A suction gripper hangs below a robot's tool flange on a short stem. This is the stem's middle, between a round plate above and a rectangular foot below. Datum: the foot's upper face.

- The upper plate's underside is at 160.
- Six M10 countersunk heads, 22.6 across, lie in that underside on a 125 circle. A driver reaches them from below, alongside the stem.
- Four gussets brace the foot, at 45° to its edges.
- Gripper and carton pull with 800 N downward and 400 N sideways, acting 283 below the datum.
- Joined permanently at both ends.
- Every gram is lifted and turned with the carton.
- 200 a year.

A round tube resists the sideways pull equally in every direction as the tool turns. Stock tube of 88.9 x 4 in S235 is sawn to 160 and welds to both plates. The screw heads begin at a radius of 51.2, so this size leaves nearly 7 for the weld and the driver.

The load leaves strength to spare, so four slots, 24 wide and 86 long, take out about 0.24 kg. They face the foot's edges, between the gussets, and stop 35 from the foot and 39 from the upper plate, so the welded ends stay whole.

The slots' upper end is the section to check. There the moment is 400 x 0.404 = 162 N m, and the tube that is left carries it at about 12 MPa. The slots are milled with the tube in V-blocks.

The part in CadQuery (millimetres):

```python
"""Stem tube."""

import cadquery as cq

STEM_D = 88.9
STEM_WALL = 4
STEM_L = 160
STEM_SLOT = (24, 86, 78)

width, length, height = STEM_SLOT
stem = cq.Workplane("XY").circle(STEM_D / 2).circle(STEM_D / 2 - STEM_WALL).extrude(STEM_L)
for plane in ("XZ", "YZ"):
    slot = (
        cq.Workplane(plane)
        .center(0, height)
        .slot2D(length, width, 90)
        .extrude(STEM_D, both=True)
    )
    stem = stem.cut(slot)

result = stem
```
